A spraying boom folds in the middle of each half: the outer tube swings 180° up and back. Design the half of the joint that sits on the outer tube, 400 a year.

Measure from the tube's axis, in the plane where the two halves meet.
- The tube is 16 mm outside and starts 6 mm behind that plane. An M3 bolt, level, crosses it 22 mm behind the plane.
- A level 4 mm pin lies 15 mm above the axis. The other half holds it in two cheeks with 8.2 mm between them, centred on the tube.
- A 6 mm locking plunger, parallel to the pin, lies 15 mm below the axis. Its nose tapers 1 in 10. The other half's guide begins 5.8 mm to the left of centre, looking out towards the tip; the nose comes out there, away from the centre.

A 10 N push on the tip, 436 mm away, must not loosen it. Spray wets it. Any piece must fit any mate.

A 10 N push gives 4.4 N m. Turning about the pin, it pulls on the lock 30 mm below with 145 N. That is light, but play here would show as a wagging tip, so accuracy rules. The piece is milled from aluminium 6061-T6 and anodised.

An 8 mm web fills the 8.2 mm gap and carries the reamed pin hole. A tab 3.5 mm thick, from 6 to 9.5 mm off centre, holds a tapered seat for the nose, which wedges the faces shut. Between seat and tab end 1.6 mm of metal remains: 145 N over two shear faces of 1.6 x 3.5 mm is 13 MPa.

The face begins 5 mm from the pin, so an error there grows sixfold at the lock. Face and holes are therefore held within 0.02 mm.

The 20 mm sleeve is 30 mm long and takes 24 mm of tube, bonded with 0.15 mm of play and cross-bolted on flats.

The part in build123d (millimetres):

```python
"""Boom tongue. The origin is on the tube's axis, in the plane where the halves meet. The sleeve lies along +X and +Y is up, so the level pin lies along Z."""

from types import SimpleNamespace
from build123d import *

M3_CLEAR = 3.4
M3_FIT = 3.05
LEAD_IN = 0.5
BOND = 0.15  # play of a drawn tube in a bonded socket
ARM_D = 30
LUG_GAP = 0.5
LUG_BLEND = 4.2
RUNNING = 0.03  # play of a pin in a reamed hole
LOCK_TAPER = 1 / 10
LOCK_RESERVE = 1
LOCK_ROOF = 1.5
BOOM_D = 16
BOOM_HINGE = SimpleNamespace(tube=BOOM_D, sleeve=20, flats=19, roll=90, long=30, collar=6, bore=10, bolt=22, ear=15, lug=4.5, root=7, heel=7, low=-9.5, top=9.5,
                             slot=(-4.1, 4.1), web=(-4, 4), stop=None, pin=4, shoulder=4, groove=3.2, lock=6, tab=3.5, guide=5, wire=0.5, free=14)
UP = (Align.CENTER, Align.CENTER, Align.MIN)
CUT = Mode.SUBTRACT


def half_section(*corners):
    """Half the section of a round piece about Z, from (radius, z) corners."""
    with BuildSketch(Plane.XZ) as section:
        Polygon(*corners, align=None)
    return section.sketch


def cross_hole(d):
    """The M3 bolt's hole: fitted for a 30 mm tube, with clearance for any other, such as this one."""
    return M3_FIT if d == ARM_D else M3_CLEAR


def sleeve_outline(d, flats):
    """A round sleeve with a flat on each side for its cross bolt."""
    with BuildSketch() as outline:
        Circle(d / 2)
        Rectangle(flats, d, mode=Mode.INTERSECT)
    return outline.sketch


def tube_seat(d, deep, play=BOND):
    """A tube's socket with its lead-in, sunk from z = 0."""
    r = (d + play) / 2
    return half_section((0, 0), (r + LEAD_IN, 0), (r, -LEAD_IN), (r, -deep), (0, -deep))


def hinge_side(h):
    """Half the width of the collar, from which the lugs stand out."""
    return h.ear - h.lug - LUG_GAP


def lock_sizes(h):
    """Heights are from the top of the tongue's tab, in which the lock's taper seats."""
    r = (h.lock - RUNNING) / 2
    top = h.top - h.low - h.tab
    return SimpleNamespace(z=h.low + h.tab, r=r, taper=lambda z: r + (z - LOCK_RESERVE) * LOCK_TAPER / 2, stroke=h.tab, roof=top - LOCK_ROOF, knob=top + LOCK_RESERVE,
                           coil=h.lock - 0.5, fitted=top - LOCK_ROOF - h.guide)


def hinge_half(h, pin_lug, lock_lug):
    """The sleeve lies along -X from the joint's face; each lug is given by its span in z."""
    side = hinge_side(h)
    with BuildPart() as half:
        extrude(Plane.YZ * Rot(0, 0, h.roll) * sleeve_outline(h.sleeve, h.flats), h.long, dir=(-1, 0, 0))
        for s, back, (low, top) in ((1, h.root, pin_lug), (-1, h.heel, lock_lug)):
            with BuildSketch(Plane.YZ) as collar:
                add(sleeve_outline(h.sleeve, h.flats), h.roll)
                with Locations((s * side / 2, (h.low + h.top) / 2)):
                    Rectangle(side, h.top - h.low)
                if h.top < h.flats / 2:
                    fillet([v for v in collar.vertices() if 0 < s * v.X < side - 1], LUG_BLEND)
            extrude(amount=-back)
            with BuildSketch(Plane.XY.offset(low)) as lug:
                with Locations(((h.lug - back) / 2, s * h.ear)):
                    Rectangle(h.lug + back, 2 * h.lug)
                fillet(lug.vertices().group_by(Axis.X)[-1], h.lug - LUG_GAP)
                with Locations((-back / 2, s * side)):
                    Rectangle(back, 2 * LUG_GAP)
            extrude(amount=top - low)
        revolve(Pos(-h.long, 0, 0) * Rot(0, -90, 0) * tube_seat(h.tube, h.long - h.collar), Axis.X, mode=CUT)
        Cylinder(h.bore / 2, 2 * h.long, rotation=(0, 90, 0), mode=CUT)
        with Locations((-h.bolt, 0, 0)):
            Cylinder(cross_hole(h.tube) / 2, h.sleeve, rotation=(90 + h.roll, 0, 0), mode=CUT)
        with Locations((0, h.ear)):
            Hole(h.pin / 2)
    return half.part


h = BOOM_HINGE

lock = lock_sizes(h)
with BuildPart() as tongue:
    add(mirror(hinge_half(h, h.web, (h.low, lock.z)), Plane.YZ, mode=Mode.PRIVATE))
    with Locations((0, -h.ear, h.low)):
        Cone(lock.taper(-h.tab), lock.taper(0), h.tab, align=UP, mode=CUT)

result = tongue.part
```
